A small gear motor tilts a quadcopter's camera. This wheel takes the drive from a slipping clutch on the shaft to teeth on the camera housing. Lengths are from the wheel's motor-side face.

- The housing's teeth belong to a 36-tooth wheel of module 0.5 and 20° pressure angle, 2.5 mm wide. Its axis is 17.5 mm from the shaft.
- The clutch hub has a flange 5.55 mm across from 0 to 1.1 mm, then a 4.1 mm seat up to 3.7 mm. On the seat lies an O-ring of 1 mm cord, which needs about 20 % squeeze.
- The wheel must stay centred while it slips on the hub.
- A fixed rib stands 4.1 mm from the datum and keeps the wheel on.
- Torque up to 0.02 N m, at about 95°/s, dry teeth.
- Quantity: 100,000 a year.

The centre distance settles the teeth: 17.5 mm at module 0.5 makes 70 in all, so 34 are left for this wheel. At 0.02 N m they carry 2.4 N, about 5 MPa at the root. Acetal runs dry against the housing and needs no more width than the 2.5 mm it meets. The teeth are thinned for 0.1 mm of backlash in the pair, because a moulded mesh without play would bind.

The bore does the clutch's work. At 5.7 mm it leaves 0.8 mm for the O-ring, which is the 20 % asked for, and it runs on the hub's flange. At 2.5 mm it steps down to 4.25 mm and runs on the seat, so two places keep the wheel from wobbling. A flared mouth lets the ring slide in unhurt.

The hub ends at 3.7 mm, 0.4 mm short of the rib. Both faces are recessed by 0.6 mm between rim and hub, which evens out the walls and keeps the moulding round.

The model, in FreeCAD:

```python
"""Tilt pinion."""

import math
import FreeCAD as App
import Part
from FreeCAD import Vector

THIN = 1.0  # the hub's wall round the clutch's bore
MODULE = 0.5
PINION_TEETH = 34
GEAR_W = 2.5
PINION_HUB = 1.2
CLUTCH_BORE = 5.7
CLUTCH_SEAT = 4.1
CLUTCH_PLAY = 0.15


def way(degrees, length=1.0):
    return Vector(length * math.cos(math.radians(degrees)), length * math.sin(math.radians(degrees)), 0)


def teeth_outline(count):
    """Involute teeth of a whole wheel, with 0.1 of backlash in a pair."""
    pitch = MODULE * count / 2
    base, root, tip = pitch * math.cos(math.radians(20)), pitch - 1.25 * MODULE, pitch + MODULE

    def involute(r):
        a = math.acos(min(base / r, 1))
        return math.degrees(math.tan(a) - a)

    half = math.degrees((math.pi * MODULE / 2 - 0.05) / (2 * pitch)) + involute(pitch)
    angles = [k * 360 / count for k in range(count)]
    rising = [[way(a - half + involute(r), r) for r in (root, pitch, tip)] for a in angles]
    falling = [[way(a + half - involute(r), r) for r in (tip, pitch, root)] for a in angles]
    edges = []
    for k in range(count):
        up, down, following = rising[k], falling[k], rising[(k + 1) % count]
        edges += [
            Part.Arc(*up).toShape(),
            Part.LineSegment(up[2], down[0]).toShape(),
            Part.Arc(*down).toShape(),
            Part.LineSegment(down[2], following[0]).toShape(),
        ]
    return Part.Face(Part.Wire(edges))


pinion = teeth_outline(PINION_TEETH).extrude(Vector(0, 0, GEAR_W))
for z in (0, GEAR_W - 0.6):
    pocket = Part.makeCylinder(MODULE * PINION_TEETH / 2 - 1.8, 0.6, Vector(0, 0, z))
    pocket = pocket.cut(Part.makeCylinder(CLUTCH_BORE / 2 + THIN, 0.6, Vector(0, 0, z)))
    pinion = pinion.cut(pocket)
pinion = pinion.fuse(Part.makeCylinder(CLUTCH_BORE / 2 + THIN, PINION_HUB + 0.6, Vector(0, 0, GEAR_W - 0.6)))

bore, neck = CLUTCH_BORE / 2, (CLUTCH_SEAT + CLUTCH_PLAY) / 2
pinion = pinion.cut(Part.makeCone(bore + 0.3, bore, 0.5))
pinion = pinion.cut(Part.makeCylinder(bore, GEAR_W - 0.5, Vector(0, 0, 0.5)))
pinion = pinion.cut(Part.makeCylinder(neck, PINION_HUB, Vector(0, 0, GEAR_W)))

result = pinion
Part.show(result)
```
